- One step in a small servo's spur train, with a 2:1 reduction from the gear before it.
- Datum: the servo's middle plane, on this gear's axis.
- Driven by a 10-tooth pinion, module 0.7, profile shift +0.15, at 10.5 mm centres. It can be met between -4.5 and -2 mm.
- Drives a 13-tooth idler, module 0.9, profile shift -0.1, at 10.35 mm centres, which lies between -1.8 and +1.8 mm. The train needs 10 teeth here.
- Pressure angle 20°, addendum 0.85 modules throughout the train.
- Turns on a fixed 1.5 mm steel pin. Bosses 3.4 mm across hold the pin and end at -3.0 and +2.0 mm.
- Room: another wheel turns above +2 mm; the case is at -5.6 mm.
- Tooth force at the idler: 19 N at work, 56 N at stall. Greased.
- 300,000 a year.

Two tooth rings in one moulding keep their alignment and need no joint. The wheel has 20 teeth of module 0.7 and is 2.5 mm wide. The pinion has 10 teeth of module 0.9 and runs up to +1.8 mm, 0.2 mm short of the wheel above.

The pinion's teeth decide the material. Over 3.6 mm of mesh, with a form factor of about 0.2, 56 N gives 56 / (3.6 x 0.9 x 0.2) = 86 MPa at stall and 29 at work. Plain nylon would yield at stall once it has taken up moisture, so I use nylon with 30% glass.

The wheel's face is recessed 1.7 mm round the bore. The lower boss reaches into it and supports the pin close to the teeth. The bore is 1.62 mm, free on the pin, with a lead-in at both ends.

The part in FreeCAD (millimetres):

```python
"""Fourth gear."""

import math
import FreeCAD as App
import Part
from FreeCAD import Vector

DRAFT = 0.6
SLOPE = math.tan(math.radians(DRAFT))
LEAD_IN = 0.35  # chamfer at the mouth of a bore
BACKLASH = 0.2  # of a pair, in modules
GEAR_BORE = 1.62
PIN_BOSS = 3.4
END_PLAY = 0.2
WHEEL_RECESS = 1.7  # lets the pin's boss reach into the gear
ADDENDUM = 0.85  # in modules
WHEEL_4, PINION_4 = (0.7, 20, -0.15), (0.9, 10, 0.1)
LOW, MIDDLE = (-4.5, -2), (-1.8, 1.8)  # the levels on which they mesh


def polar(r, degrees):
    return Vector(r * math.cos(math.radians(degrees)), r * math.sin(math.radians(degrees)), 0)


def post(d, z0, z1):
    """A round boss or bore from its root at z0 to its end at z1, where it has that diameter."""
    return turned([(0, z0), (d / 2 + SLOPE * abs(z1 - z0), z0), (d / 2, z1), (0, z1)])


def bore(d, mouth, floor):
    """The room of a hole with a lead-in at its mouth."""
    r, lead = d / 2, math.copysign(LEAD_IN, floor - mouth)
    return turned([(0, mouth), (r + LEAD_IN, mouth), (r, mouth + lead), (r, floor), (0, floor)])


def turned(points):
    """A solid turned about z from (radius, z) points."""
    outline = Part.makePolygon([Vector(r, 0, z) for r, z in points + points[:1]])
    return Part.Face(outline).revolve(Vector(0, 0, 0), Vector(0, 0, 1), 360)


def gear_outline(module, teeth, shift=0.0, addendum=1.0):
    """Involute teeth of 20 degrees, one of them along x; their roots lie inside the base circle."""
    alpha, pitch_r = math.radians(20), module * teeth / 2
    base = pitch_r * math.cos(alpha)
    tip = pitch_r + module * (addendum + shift)
    root = pitch_r - module * (addendum + 0.25 - shift)
    involute = lambda a: math.tan(a) - a
    half = (math.pi / 2 + 2 * shift * math.tan(alpha) - BACKLASH / 2) / teeth + involute(alpha)
    width = lambda r: math.degrees(half - involute(math.acos(min(base / r, 1))))
    flank = (base, 0.55 * base + 0.45 * tip, tip)
    step = 360 / teeth
    edges = []
    for k in range(teeth):
        at = step * k
        rise = [polar(r, at - width(r)) for r in flank]
        fall = [polar(r, at + width(r)) for r in reversed(flank)]
        foot = polar(root, at + width(base))
        edges += [
            Part.LineSegment(polar(root, at - width(base)), rise[0]).toShape(),
            Part.Arc(*rise).toShape(),
            Part.LineSegment(rise[-1], fall[0]).toShape(),
            Part.Arc(*fall).toShape(),
            Part.LineSegment(fall[-1], foot).toShape(),
            Part.LineSegment(foot, polar(root, at + step - width(base))).toShape(),
        ]
    return Part.Face(Part.Wire(edges))


def teeth(kind, z0, z1):
    outline = gear_outline(*kind, ADDENDUM)
    return outline.translated(Vector(0, 0, z0)).extrude(Vector(0, 0, z1 - z0))


bottom, top = LOW[0] + WHEEL_RECESS, MIDDLE[1]  # the ends of the bore
middle = (bottom + top) / 2

result = teeth(WHEEL_4, *LOW).fuse(teeth(PINION_4, LOW[1], MIDDLE[1]))

# room for the boss of its pin
result = result.cut(post(PIN_BOSS + 2 * END_PLAY, bottom - 2, bottom))

# the bore has a lead-in at both ends
for end in (bottom, top):
    result = result.cut(bore(GEAR_BORE, end, middle))

Part.show(result)
```
